This wall closes the back of the box-shaped turret of a hydraulic arm. It stands between two side walls 234.6 mm apart and fills the 292 mm between the turret's deck and its lid. Measure from the deck, at the wall's middle.

Behind it, about 137 mm in, a swivel joint carries four hose fittings on an 80 mm circle, 27 to 57 mm above the deck. A fitter must get a hand, the fittings and a 22 mm spanner to them, both at assembly and years later. A cover of 172 x 260 mm keeps the rain out. Its four M8 screws sit 73 mm to either side, at heights of 61 and 231 mm, and there is no reaching behind the wall for nuts.

When the boom strains at a stuck load, the wall takes up to 120 kN along its height, pulling or pushing. Thirty turrets a year.

The opening decides this part. I make it 120 mm wide and 220 mm high, centred at 146 mm. Its lower edge is then 36 mm above the deck, level with the fittings, and there is height above for a forearm and a spanner. The cover overlaps it by 26 mm at the sides and 20 mm above and below.

The load has to pass beside the opening. The weakest section runs through a pair of screw holes, where about 99 mm of width is left. In 12.7 mm plate that is 1,260 mm², and 120 kN gives 95 MPa, modest for S355 with welded edges. The corners have a 30 mm radius so that stress doesn't gather there.

The same thickness takes the M8 threads directly, so no nuts are needed inside. The wall is cut flat with its opening and holes, tapped, welded in along all four edges and painted with the turret.

The model, in CadQuery:

```python
"""Rear wall."""

import cadquery as cq

T13 = 12.7
M8 = 8
HAND_HOLE = (120, 220)
HAND_HOLE_CORNER = 30
COVER_SCREWS = (146, 170)
BOX_WIDTH = 260
BOX_HEIGHT = 292

hand_hole = (
    cq.Workplane("XY", origin=(0, BOX_HEIGHT / 2, 0))
    .rect(*HAND_HOLE)
    .extrude(T13)
    .edges("|Z")
    .fillet(HAND_HOLE_CORNER)
)

REAR_WALL_HOLES = (
    cq.Workplane("XY", origin=(0, BOX_HEIGHT / 2, 0))
    .rarray(*COVER_SCREWS, 2, 2)
    .circle(M8 / 2)
    .extrude(T13)
)

result = (
    cq.Workplane("XY", origin=(0, BOX_HEIGHT / 2, 0))
    .rect(BOX_WIDTH - 2 * T13, BOX_HEIGHT)
    .extrude(T13)
    .cut(hand_hole)
    .cut(REAR_WALL_HOLES)
)
```
